A safety scanner looks out through a slot round the front of a robot, and the slot needs a floor that keeps dust out of the body below. With x forward from the drive axle and y from the centre line, the outer skin's inner face is at x = 356 and y = ±228.5, with 78.5 mm corner radii. The floor's upper face lies 157 mm above the ground, 17 mm under the scanner. A V-shaped steel wall is welded on it, from x = 143 at the sides to a nose at x = 258, 60 mm wide. M4 nuts wait below at y = ±217.5, x = 160, 180, 249 and 269, and at x = 345, y = ±80. Two spare M4 threads are wanted at x = 272, y = ±10. Hands reach in to clean it. 300 a year.

Nothing heavy rests here, so a flat sheet of 1.5 mm DC01 will do. It is laser-cut and needs no folds, since the wall welded along its rear edge stiffens it.

The front follows the skin with a 0.6 mm gap, which leaves room for the paint. At the rear the sheet runs on 6 mm behind the wall's line, which gives the weld a ledge out of sight.

Ten 5.5 mm holes match the nuts below. Nuts on a welded body can easily stand 0.5 mm out of place, and the usual 4.5 mm hole would leave an M4 screw only 0.25 mm each way; 5.5 mm gives 0.75 mm, and a 7.6 mm button head still covers it. The two spare threads get 5.4 mm holes for clinch nuts, because 1.5 mm of sheet would hold barely two turns of M4. All outer edges are broken by 0.3 mm while the blank is flat, for the hands that clean it.

CAD program (CadQuery, mm):

```python
"""Slot floor."""

import cadquery as cq

CLINCH = {3: (4.2, 6.3, 1.5), 4: (5.4, 7.9, 2), 5: (6.4, 8.7, 2), 6: (8.7, 11, 4)}  # hole, body, height
LENGTH = 730
WIDTH = 460
BUMPER_OUT = 15  # the bumper stands so far beyond the skirt
END, SIDE = (LENGTH - BUMPER_OUT) / 2, WIDTH / 2
CORNER = 80
SKIN = 1.5  # skirt, slot liner and mast; also their inside bend radius
GAP = 0.6
EDGE_BREAK = 0.3  # brushed onto the cut edges of the large sheets that a hand meets
SLOT_Z0 = 157
SLOT_X = 143
NOSE_X, NOSE_Y = 258, 30  # blunt tip of the slot's rear wall
NOSE_SCREW_X, NOSE_SCREW_PITCH = 272, 20  # two screws blank spare holes before the nose
SLOT_LAP = 6  # slot floor and roof run on behind that wall
TAB_HOLE = 11
TAB_Y, TAB_X = SIDE - SKIN - TAB_HOLE, END - SKIN - TAB_HOLE
SLOT_TABS, SLOT_TAB_Y, SLOT_TAB_HOLE = (160, 180, 249, 269), 80, 5.5  # wide holes, for the welded body's scatter
SIDES = (1, -1)  # left, right


def both_sides(points):
    """An outline from its left half."""
    return [*points, *((x, -y) for x, y in reversed(points))]


SLOT_SCREWS = [(x, s * y) for s in SIDES for x, y in [*((x, TAB_Y) for x in SLOT_TABS), (TAB_X, SLOT_TAB_Y)]]
NOSE_SCREWS = [(NOSE_SCREW_X, s * NOSE_SCREW_PITCH / 2) for s in SIDES]


def slot_outline(play):
    """Left half of the slot's floor and roof."""
    inset = SKIN + play
    return [(END - inset, SIDE - inset), (SLOT_X - SLOT_LAP, SIDE - inset), (NOSE_X - SLOT_LAP, NOSE_Y)]


brushed = True

floor = (
    cq.Workplane("XY", origin=(0, 0, SLOT_Z0))
    .polyline(both_sides(slot_outline(GAP)))
    .close()
    .extrude(-SKIN)
    .edges("|Z and >X")
    .fillet(CORNER - SKIN - GAP)
)
if brushed:
    floor = floor.faces("|Z").edges().chamfer(EDGE_BREAK)

# the holes for screws and clinch nuts keep their sharp edges
floor = (
    floor.faces(">Z")
    .workplane(origin=(0, 0, SLOT_Z0))
    .pushPoints(SLOT_SCREWS)
    .hole(SLOT_TAB_HOLE)
    .faces(">Z")
    .workplane(origin=(0, 0, SLOT_Z0))
    .pushPoints(NOSE_SCREWS)
    .hole(CLINCH[4][0])
)

result = floor
```
